Design the gear that drives a robot's carriage along a fixed rack.

- Rack: module 3, 20° pressure angle, right-hand helix of 19.5°, 10 mm tooth pitch along the track, 29 mm wide.
- Gearbox shaft: 25 mm diameter, 28 mm long, with a key 8 mm wide and 24 mm long. A screw and a 36 mm washer hold the gear on.
- Top shaft speed 450 rpm; the carriage needs 1 m/s.
- Fitting: the gear goes down through an 80 mm hole centred on its running position. On the way it is held 6.3 mm further from the rack than when running, then slid into mesh.
- Force at the teeth: 3.4 kN continuous, 7 kN peak, both ways.
- Greased, but open to dust. 120 a year.

The hole sets the tooth count. A 19-tooth gear has a pitch diameter of 19 × 10 / π = 60.5 mm and is 66.5 mm over its tips. In the 80 mm hole that leaves 6.8 mm a side, just over the 6.3 mm offset. Twenty teeth would leave 5.2 mm and not go in.

One turn moves the carriage 190 mm, so 1 m/s takes 316 rpm.

The helix is left-handed to suit the rack, and the face is the rack's full 29 mm. At 7 kN the tooth root sees roughly 7,000 / (29 × 3 × 0.33) = 240 MPa. That calls for a case-hardened tooth, hence 16MnCr5, hobbed and then hardened. The bore is ground afterwards to remove distortion. At the keyway's corners, 10.3 mm of metal remains below the tooth root. The gear is 1 mm longer than the shaft, so the washer clamps it.

The model, in FreeCAD:

```python
"""Track pinion."""

import math
import FreeCAD as App
import Part
from FreeCAD import Vector

RACK_PITCH = 10
RACK_MODULE = 3
RACK_HELIX = math.degrees(math.acos(math.pi * RACK_MODULE / RACK_PITCH))  # the stock helical rack, right-handed: 100 teeth a metre
TRACK_PINION_TEETH = 19
KEY_RISE = 3  # DIN 6885 keys stand so far above their shafts


def bore(d, width, edge=0.4):
    """A through bore with a lead-in chamfer at each end."""
    r, over = d / 2, 1
    points = [(0, -over), (r + edge + over, -over), (r, edge),
              (r, width - edge), (r + edge + over, width + over), (0, width + over)]
    profile = Part.makePolygon([Vector(x, 0, z) for x, z in points + points[:1]])
    return Part.Face(profile).revolve(Vector(0, 0, 0), Vector(0, 0, 1), 360)


def keyway(d, width, z0, z1):
    return Part.makeBox(d / 2 + KEY_RISE + 0.2, width, z1 - z0, Vector(0, -width / 2, z0))


def backlash(module):
    """Taken off the thickness of each tooth, to give the mesh play: 0.18 on this gear."""
    return 0.06 * module


def involute(module, teeth, helix):
    """The section of a 20 degree gear, with a tooth on +x."""
    stretch = 1 / math.cos(math.radians(helix))
    pitch, pressure = stretch * module * teeth / 2, math.atan(stretch * math.tan(math.radians(20)))
    base, root, tip = pitch * math.cos(pressure), pitch - 1.25 * module, pitch + module

    def unwound(r):
        a = math.acos(min(base / r, 1))
        return math.tan(a) - a

    def half(r):
        return (stretch * math.pi * module / 2 - backlash(module)) / (2 * pitch) + unwound(pitch) - unwound(r)

    def point(r, a):
        return Vector(r * math.cos(a), r * math.sin(a), 0)

    radii = [max(base, root) + (tip - max(base, root)) * f for f in (0, 0.12, 0.35, 0.65, 1)]
    step = 2 * math.pi / teeth
    edges = []
    for k in range(teeth):
        a = k * step
        rising = [point(r, a - half(r)) for r in radii]
        falling = [point(r, a + half(r)) for r in reversed(radii)]
        if base > root:
            edges.append(Part.LineSegment(point(root, a - half(root)), rising[0]))
        edges += [Part.Arc(*rising[0:3]), Part.Arc(*rising[2:5])]
        edges.append(Part.Arc(rising[-1], point(tip, a), falling[0]))
        edges += [Part.Arc(*falling[0:3]), Part.Arc(*falling[2:5])]
        if base > root:
            edges.append(Part.LineSegment(falling[-1], point(root, a + half(root))))
        edges.append(Part.Arc(point(root, a + half(root)), point(root, a + step / 2), point(root, a + step - half(root))))
    return Part.Wire([e.toShape() for e in edges])


def helical_gear(module, teeth, helix, width):
    twist = width * math.sin(math.radians(helix)) / (module * teeth / 2)
    spine = Part.Wire([Part.makeLine(Vector(0, 0, 0), Vector(0, 0, width))])
    guide = Part.makeHelix(2 * math.pi * width / abs(twist), width, 1, 0, twist < 0)
    sweep = Part.BRepOffsetAPI.MakePipeShell(spine)
    sweep.setAuxiliarySpine(guide, True, 0)
    sweep.add(involute(module, teeth, helix))
    sweep.build()
    sweep.makeSolid()
    return sweep.shape()


def keyed_gear(module, teeth, width, d, key_width, helix):
    gear = helical_gear(module, teeth, helix, width)
    gear = gear.cut(bore(d, width))
    return gear.cut(keyway(d, key_width, -1, width + 1))


result = keyed_gear(RACK_MODULE, TRACK_PINION_TEETH, 29, 25, 8, -RACK_HELIX)
Part.show(result)
```
